On top of a robot's turret a cable trunk leaves the hollow waist and splits into three branches. One piece should close the opening, hold the trunk and anchor the branches.

Measured from the waist axis and the top of a milled boss:
- The opening is 58 mm across. Round the boss a 70 mm circle is free, with 30 mm wide lobes at the screws.
- M5 threads lie 42 mm out, at 50°, 180° and 295°.
- The trunk passes a central gland with an M32 × 1.5 thread, 36 mm across flats and 22 mm high, and bends over above it.
- The branches leave in the same three directions, sloping down about 25°. They are clamped about 77 mm out and 32 mm up.
- Clamp feet: 40 mm with M4 screws 30 mm apart at 50° and 180°; 52 mm with M5 screws 40 mm apart at 295°.
- Cable screens are earthed through this piece.
- 800 a year.

One laser-cut blank of 4 mm S235 does all three jobs. Its centre is a 66 mm disc, which overlaps the opening by 4 mm and lies inside the free circle. The gland screws into a tapped M32 × 1.5 hole, so it needs no nut underneath.

Three arms, each 28 mm wide, run out over the screws. Each turns up 54 mm from the axis, rises to 39 mm above the boss and folds again into a table that slopes down by 25°. The risers give the trunk height to bend over after the gland, and the slope lets each branch leave without a kink.

Each table ends in a head 18 mm long and as wide as its clamp's foot, 40 or 52 mm, with tapped holes. Drilling and tapping follow the folding, in a jig, so the threads sit true. The piece is zinc-plated with a black passivation that conducts, because screen currents pass through it.

CAD program (FreeCAD, mm):

```python
"""Deck stay. Covers the waist tube and carries the trunk's gland; each of its three arms has a table on which a branch's jackets are clamped."""

import math
import FreeCAD as App
import Part
from FreeCAD import Vector


def polar(r, angle, about=(0, 0)):
    return (about[0] + r * math.cos(math.radians(angle)), about[1] + r * math.sin(math.radians(angle)))


def grid(wide, high):
    return [(i * wide / 2, j * high / 2) for i, j in ((1, 1), (-1, 1), (-1, -1), (1, -1))]


def pair(apart):
    return [(-apart / 2, 0), (apart / 2, 0)]


CLEAR = {3: 3.4, 4: 4.5, 5: 5.5, 6: 6.6, 8: 9, 10: 11, 12: 13.5, 14: 15.5}  # ISO 273
STAY_WIDE = 28
STAY_T = 4
STAY_HEAD = 18
DECK_COVER = 66
DECK_ARMS, DECK_RISER, DECK_TABLE, DECK_TILT = (180, 50, 295), (54, 40), 33, 25  # toward motor 1, motor 2 and the arm; riser: out, up
DECK_STAY_AT = [polar(42, angle) for angle in DECK_ARMS]
TRUNK_THREAD = (32, 1.5, 8)
CLAMP_PITCH = 40
BUNDLE = 18  # the sleeved harness as its clamps squeeze it
BRANCH = 12
SADDLE, SCREEN_SADDLE = (BUNDLE, 52, CLAMP_PITCH, 5), (BRANCH, 40, 30, 4)  # clamps: bore, long, screws apart, screw


def outline(corners):
    """A face through corners (x, y); a third number rounds that corner."""
    points = [Vector(c[0], c[1], 0) for c in corners]
    bends = []
    for i, corner in enumerate(corners):
        point = points[i]
        if len(corner) == 2:
            bends.append((point,))
            continue
        radius = corner[2]
        back = (points[i - 1] - point).normalize()
        ahead = (points[(i + 1) % len(points)] - point).normalize()
        half = back.getAngle(ahead) / 2
        reach = radius / math.tan(half)
        middle = point + (back + ahead).normalize() * (radius / math.sin(half) - radius)
        bends.append((point + back * reach, middle, point + ahead * reach))
    edges = []
    for i, bend in enumerate(bends):
        edges.append(Part.LineSegment(bends[i - 1][-1], bend[0]).toShape())
        if len(bend) == 3:
            edges.append(Part.Arc(*bend).toShape())
    return Part.Face(Part.Wire(edges))


def oblong(wide, high, radius):
    return outline([(x, y, radius) for x, y in grid(wide, high)])


def folded(path, thick):
    """The section of a strip that is folded along its middle line; the inner radius is one thickness."""
    points = [complex(*p) for p in path]
    ways = [(b - a) / abs(b - a) for a, b in zip(points, points[1:])]
    corners = []
    for side in (-1, 1):
        edge = []
        for point, before, after in zip(points, [0] + ways, ways + [0]):
            corner = point + side * 0.5j * thick * (before + after) / (1 + (before * after.conjugate()).real)
            radius = [thick if side * (after / before).imag > 0 else 2 * thick] if before and after else []
            edge.append((corner.real, corner.imag, *radius))
        corners += edge[::-side]
    return outline(corners)


def turn(axis, angle):
    return App.Placement(Vector(0, 0, 0), App.Rotation(axis, angle))


def move(x, y, z):
    return App.Placement(Vector(x, y, z), App.Rotation())


X, Y, Z = Vector(1, 0, 0), Vector(0, 1, 0), Vector(0, 0, 1)
DECK_STAY_PATH = [(DECK_COVER / 2 - 8, STAY_T / 2), (DECK_RISER[0], STAY_T / 2), DECK_RISER, polar(DECK_TABLE, -DECK_TILT, DECK_RISER)]
DECK_TABLES = [turn(Z, angle) * move(DECK_RISER[0], 0, DECK_RISER[1]) * turn(Y, DECK_TILT) * move(DECK_TABLE - STAY_HEAD / 2, 0, STAY_T / 2) for angle in DECK_ARMS]
DECK_SADDLES = (SCREEN_SADDLE, SCREEN_SADDLE, SADDLE)

strip = folded(DECK_STAY_PATH, STAY_T).extrude(Vector(0, 0, STAY_WIDE))
arms, holes = [], []
for angle, table, (_, long, apart, screw) in zip(DECK_ARMS, DECK_TABLES, DECK_SADDLES):
    upright = turn(Z, angle) * turn(X, 90) * move(0, 0, -STAY_WIDE / 2)
    arms.append(strip.transformed(upright.toMatrix()))
    plate = oblong(STAY_HEAD, long, 3).extrude(Vector(0, 0, STAY_T))
    arms.append(plate.transformed((table * move(0, 0, -STAY_T)).toMatrix()))
    for y, _ in pair(apart):
        thread = Part.makeCylinder(screw / 2, STAY_T, Vector(0, y, -STAY_T))
        holes.append(thread.transformed(table.toMatrix()))

holes += [Part.makeCylinder(CLEAR[5] / 2, STAY_T, Vector(x, y, 0)) for x, y in DECK_STAY_AT]
holes.append(Part.makeCylinder(TRUNK_THREAD[0] / 2, STAY_T))

stay = Part.makeCylinder(DECK_COVER / 2, STAY_T).multiFuse(arms).removeSplitter()
result = stay.cut(holes).removeSplitter()
Part.show(result)
```
